A robot arm's main shaft turns in two bearings, and this part holds them in the robot's top plate. Heights are in mm below the plate's upper face.

Requirements:
- Top plate: 13 thick, with a 48 bore; four M4 threads in its underside on a 28.5 radius.
- Bearings: a matched pair, 30 x 42 x 7, with a 14 spacer between them. The stack lies from 3 to 31.
- A ring threaded M43 x 0.5, 3 high, clamps the outer rings from above, flush with the plate.
- From below, a rotating boss of 33.5 diameter comes up to the lower bearing. The pulley under it begins at 33.5.
- Load: 3.5 N m of tilt from the arm, and a belt pull of 190 N at 40 below the face.
- The two bearing seats must be in line.
- 150 a year, in clean air.

Both bearings must share one axis, so I turn the seat, the thread and the outer spigot in one chucking from 6061-T6. A separate part also keeps this fine work out of the large top plate.

The belt pulls 33.5 mm below the upper bearing's middle, and the bearings' middles are 21 mm apart. The lower bearing therefore takes 190 × 33.5 / 21 = 303 N, and the arm's tilt adds 3.5 / 0.021 = 167 N. The 42 mm seat has 3 mm of wall round it, backed by the top plate near the upper bearing.

A 2 mm lip with a 38 mm bore carries the outer ring and clears the rotating boss by 2.25 mm all round. A 66 mm flange, 4 mm thick, bears against the plate's underside and takes four M4 screws. The spigot is 47.96 mm, an easy slide into the 48 mm bore. At 33 mm high, the housing stops 0.5 mm above the pulley.

CAD program (build123d, mm):

```python
"""Bearing housing. It stands on z = 0 with its lip down; the top plate's upper face is at z = 33. The Z_ constants are heights above the robot's underside."""

from math import cos, dist, radians, sin, sqrt, tan
from typing import NamedTuple
from build123d import *

LINK = 120  # between joints, both links
FIT = 0.04  # comes off a spigot or spacer that slides into its bore
EDGE = 0.3  # lead-in on turned edges and seats
BASE_T = 8
COLUMN_H = 124
TOP_T = 8
SPIGOT_H = 5
Z_SEAM = BASE_T + COLUMN_H
Z_SPIGOT = Z_SEAM - SPIGOT_H
Z_TOP = Z_SEAM + TOP_T
MAIN_BORE, MAIN_OD, MAIN_W = MAIN_BEARING = (30, 42, 7)  # 71806
MAIN_SPACER = 14
MAIN_OUTER_LAND = 38
MAIN_STACK = 2 * MAIN_W + MAIN_SPACER
SPANNER_SLOT = (2, 1)
RING_H = 3
MAIN_RING_THREAD = 43
RING_RELIEF_W = 1.5
GROOVE_DEPTH, GROOVE_MOUTH, GROOVE_ROOT = 1.1, 2.55, 1.55  # the AT3 groove, 50 degrees between its flanks
KEY, KEY_FLOOR, KEYWAY = 3, 3.2, 6.4  # DIN 6885; from the axis to the floors in shaft and hub
Z_MAIN = Z_TOP - RING_H - MAIN_STACK  # under the lower main bearing
HOUSING_D, HOUSING_FLANGE, HOUSING_SCREW_R, HOUSING_LIP = 48, (66, 4), 28.5, 2
Z_HOUSING = Z_MAIN - HOUSING_LIP
UP, DOWN = (0, 0, 1), (0, 0, -1)
CLEARANCE = {2: 2.4, 2.5: 2.9, 3: 3.4, 4: 4.5, 5: 5.5}


class Drilling(NamedTuple):
    """A hole: its mouth, its way in, and what the tools leave."""

    at: tuple
    along: tuple
    d: float
    depth: float
    through: bool = False
    tap: float = 0
    tap_depth: float = 0
    reamed: bool = False
    sink: float = 0
    recess: tuple = ()
    flat: bool = False

    @property
    def drill_d(self):
        return round(self.d - 0.2, 1) if self.reamed else self.d


def clear(spots, z, along, size, depth, sunk=False, recess=()):
    return [Drilling((x, y, z), along, CLEARANCE[size], depth, True, sink=round(2.24 * size + 0.04, 2) * sunk, recess=recess) for x, y in spots]


def polar(radius, *angles, centre=(0, 0)):
    return [(centre[0] + radius * cos(radians(a)), centre[1] + radius * sin(radians(a))) for a in angles]


SQUARE = (0, 90, 180, 270)


def drill(holes):
    """Cuts the holes out of the part that is being built."""
    for hole in holes:
        bore = hole.drill_d
        bottom = hole.depth + (0.6 if hole.reamed and not hole.through else 0)
        rim = [(0, -1)]
        if hole.recess:
            rim += [(hole.recess[0] / 2, -1), (hole.recess[0] / 2, hole.recess[1]), (hole.d / 2, hole.recess[1])]
        elif hole.sink:
            rim += [(hole.sink / 2, -1), (hole.sink / 2, 0), (hole.d / 2, (hole.sink - hole.d) / 2)]
        else:
            rim += [((hole.tap or hole.d) / 2, -1)]
        if hole.through:
            rim += [((hole.tap or hole.d) / 2, bottom + 0.01), (0, bottom + 0.01)]
        else:
            if hole.tap or hole.reamed:
                finished = hole.tap_depth or hole.depth
                rim += [((hole.tap or hole.d) / 2, finished), (bore / 2, finished)]
            rim += [(bore / 2, bottom), (0, bottom + (0 if hole.flat else bore / 2 * tan(radians(20))))]
        rim[:2] = [(0, 0), (rim[1][0], 0)]
        rim = [p for p, q in zip(rim, [None, *rim]) if p != q]
        section = Face(Wire.make_polygon([(r, 0, z) for r, z in rim]))
        add(Plane(hole.at, z_dir=hole.along) * Solid.revolve(section, 360, Axis.Z), mode=Mode.SUBTRACT)


class Thread(float):
    """The major diameter of a step with a fine thread."""


class Relief(float):
    """The diameter of a square groove, at a thread's end or for a seal."""


def contour(steps, bore=False, edge=EDGE):
    """Radius and height along (diameter, length) steps, with a lead-in on each edge that stands out."""
    points, z, out = [], 0, -1 if bore else 1

    def lead_in(d, length, other):
        rise = out * (d - other) / 2
        if rise <= 1.5 * edge or isinstance(other, Relief):
            return 0
        return min(rise if rise < 2 * edge else edge, 0.4 * length)

    for k, (d, length) in enumerate(steps):
        first, last = (lead_in(d, length, steps[i][0] if 0 <= i < len(steps) else d - 9 * out) for i in (k - 1, k + 1))
        points += [(d / 2 - out * first, z), (d / 2, z + first), (d / 2, z + length - last), (d / 2 - out * last, z + length)]
        z += length
    return [p for p, q in zip(points, [None, *points]) if q is None or dist(p, q) > 1e-6]


class Turned(NamedTuple):
    """A round piece: steps of its outside and of its bore, from the bottom up."""

    outside: list
    inside: list = []
    edge: float = EDGE

    @property
    def height(self):
        return sum(length for _, length in self.outside)

    def section(self):
        bore = contour(self.inside, True, self.edge) if self.inside else [(0, 0), (0, self.height)]
        return Face(Wire.make_polygon([(r, 0, z) for r, z in contour(self.outside, False, self.edge) + bore[::-1]]))


def stepped(z, *levels):
    """(diameter, length) steps from (diameter, height of its upper end), starting at z."""
    return [(d, top - below) for (d, top), below in zip(levels, [z, *(top for _, top in levels)])]


def ring_seat(outside, stack, thread, above):
    """Steps of a bore from its lip up: the seat of a bearing pair, a relief, and the clamp ring's thread."""
    return [(outside, stack + 0.5 - RING_RELIEF_W), (Relief(thread + 0.2), RING_RELIEF_W), (Thread(thread), above - 0.5)]


def groove(tip_d):
    """Corners of the belt's groove that lies on +x."""
    tip, root = sqrt(tip_d**2 - GROOVE_MOUTH**2) / 2, tip_d / 2 - GROOVE_DEPTH
    return [(tip, -GROOVE_MOUTH / 2), (root, -GROOVE_ROOT / 2), (root, GROOVE_ROOT / 2), (tip, GROOVE_MOUTH / 2)]


def grooves(tip_d, teeth):
    """A tooth stands on +x, over the keyway."""
    flanks = groove(tip_d)
    with BuildSketch() as sketch:
        with PolarLocations(0, teeth, 180 / teeth):
            Polygon(*flanks[::-1], (tip_d / 2 + 0.5, flanks[0][1]), (tip_d / 2 + 0.5, flanks[-1][1]), align=None)
    return sketch.sketch


def keyway():
    with BuildSketch() as sketch:
        Rectangle(KEYWAY, KEY, align=(Align.MIN, Align.CENTER))
    return sketch.sketch


def make_key(length):
    """Lies in the +x side of a shaft, with its middle at z = 0."""
    with BuildPart() as key:
        with BuildSketch(Plane.YZ.offset(KEY_FLOOR)):
            SlotOverall(length, KEY, rotation=90)
        extrude(amount=KEY)
    return key.part


def cut(outline, z0, z1):
    """Takes an outline out of the part that is being built, between two heights."""
    extrude(Pos(0, 0, z0) * outline, amount=z1 - z0, dir=UP, mode=Mode.SUBTRACT)


HOUSING_SCREWS = polar(HOUSING_SCREW_R, *SQUARE)
HOUSING = Turned(
    stepped(Z_HOUSING, (HOUSING_D, Z_SPIGOT - HOUSING_FLANGE[1]), (HOUSING_FLANGE[0], Z_SPIGOT), (HOUSING_D - FIT, Z_TOP)),
    [(MAIN_OUTER_LAND, HOUSING_LIP), *ring_seat(MAIN_OD, MAIN_STACK, MAIN_RING_THREAD, RING_H)],
)
HOUSING_HOLES = clear(HOUSING_SCREWS, Z_SPIGOT - Z_HOUSING, DOWN, 4, HOUSING_FLANGE[1])
shape = HOUSING
holes = HOUSING_HOLES
teeth = None
keyed = False
keyseats = ()
slotted = False

with BuildPart() as piece:
    revolve(shape.section(), Axis.Z)
    if teeth:
        cut(grooves(*teeth), 0, shape.height)
    if keyed:
        cut(keyway(), 0, shape.height)
    for z, length in keyseats:
        add(Pos(0, 0, z) * make_key(length), mode=Mode.SUBTRACT)
    if slotted:
        with Locations((0, 0, shape.height)):
            Box(LINK, SPANNER_SLOT[0], 2 * SPANNER_SLOT[1], mode=Mode.SUBTRACT)
    drill(holes)

result = piece.part
```
